This is the backbone of a plug-in measuring head, 2,000 a year. It holds a rocking stylus lever under two sensing coils.

x runs back from the stylus, z up from the head's axis, in mm. A casing with an 8 bore covers it from x 10.2 to 30.7, keyed by a 2 mm pin from below at 28.7. Behind that it rests on a holder's step at z -1, against a shoulder at x 35; the holder has a 2.1 screw hole at 33, reached from below for head changes.

A sensor board lies on top. Its coils, 3.2 across, are at x 13.5 and 23.5, and their cores reach 1 mm below the board. The lever's armatures come up to z 1.205 and need a 0.25 air gap. The lever ends at x 25 and hangs on a flat flexure: 5.8 wide, 0.08 thick, underside at z 0.655, ending at x 26.8, with a window 4 wide to x 25.8; the rear corners of both are rounded to a radius of 1.7. The skid, at x 0, carries 0.3 N.

The air gap matters most here, so one part carries both the board and the flexure. The board's face is at z 2.455 (1.205 + 0.25 + 1) and the flexure's seat at 0.785, which allows 0.05 for glue. So the 1.67 mm between these two milled flats has to be held closely.

Brass cuts cleanly and isn't magnetic, so it doesn't draw the coils' field. The part is turned to 7.95 mm to slide into the casing with a thin film of glue, then milled.

Under a deck 1 mm thick runs a channel 4 wide, as wide as the flexure's window, so the lever swings free. Below it the channel widens to 5.85, which places the flexure and leaves a ledge to bond it on. Holes of 3.7 let the coils sink into the deck.

Behind the casing the lower side is cut away to z -1. The tang that remains is 3.5 thick, enough for an M2 thread that survives repeated head changes.

The model, in FreeCAD:

```python
"""Pickup support."""

import FreeCAD as App
import Part
from FreeCAD import Vector

BREAK = 0.3
PIN_D = 2
CASING_D = 9
CASING_BORE = 8
CASING_FLOOR = 10.2
CASING_END = 30.7
KEY_PIN_X = 28.7
KEY_HOLE = PIN_D + 0.02
LEVER_T = 1.21
PIVOT_X = 18.5
COILS_X = (PIVOT_X - 5, PIVOT_X + 5)
COIL_HOLE = 3.7
CORE_H = 1
ARMATURE = (3, 1.8, 0.6)
AIR_GAP = 0.25
FLEXURE_T = 0.08
FLEXURE_W = 5.8
BOND = 0.05
SUPPORT_FROM, SUPPORT_END, SUPPORT_D, DECK_T, TANG_Z = CASING_FLOOR + 0.3, 35, CASING_BORE - BOND, 1, -1
CHANNEL_W, CHANNEL_END, RECESS_W, RECESS_END, CHANNEL_R = 4, 25.8, FLEXURE_W + BOND, 26.8, 1.7
DECK_TOP, FLEXURE_Z = LEVER_T / 2 + ARMATURE[2] + AIR_GAP + CORE_H, LEVER_T / 2 + BOND  # both air gaps are even on the work
RECESS_Z = FLEXURE_Z + FLEXURE_T + BOND
HOLDER_FROM = CASING_END + 0.3
TANG_SCREW_X = (HOLDER_FROM + SUPPORT_END) / 2


def turned(points):
    """A solid of revolution about the X axis from (radius, length) points."""
    profile = [Vector(x, 0, r) for r, x in points]
    face = Part.Face(Part.makePolygon(profile + profile[:1]))
    return face.revolve(Vector(0, 0, 0), Vector(1, 0, 0), 360)


support = turned([(0, SUPPORT_FROM), (SUPPORT_D / 2, SUPPORT_FROM), (SUPPORT_D / 2, SUPPORT_END - BREAK), (SUPPORT_D / 2 - BREAK, SUPPORT_END), (0, SUPPORT_END)])
support = support.cut(Part.makeBox(2 * SUPPORT_END, CASING_D, CASING_D, Vector(0, -CASING_D / 2, DECK_TOP)))
support = support.cut(Part.makeBox(CASING_D, CASING_D, CASING_D, Vector(CASING_END, -CASING_D / 2, TANG_Z - CASING_D)))  # tang

for end, width, ceiling in ((CHANNEL_END, CHANNEL_W, DECK_TOP - DECK_T), (RECESS_END, RECESS_W, RECESS_Z)):  # the lever's channel, and the recess that places the flexure
    pocket = Part.makeBox(2 * end, width, CASING_D, Vector(-end, -width / 2, ceiling - CASING_D))
    pocket = pocket.makeFillet(CHANNEL_R, [e for e in pocket.Edges if e.BoundBox.ZLength > CASING_D / 2])
    support = support.cut(pocket)

for x, d in [(x, COIL_HOLE) for x in COILS_X] + [(KEY_PIN_X, KEY_HOLE), (TANG_SCREW_X, 2)]:
    support = support.cut(Part.makeCylinder(d / 2, 2 * CASING_D, Vector(x, 0, -CASING_D)))

result = support
Part.show(result)
```
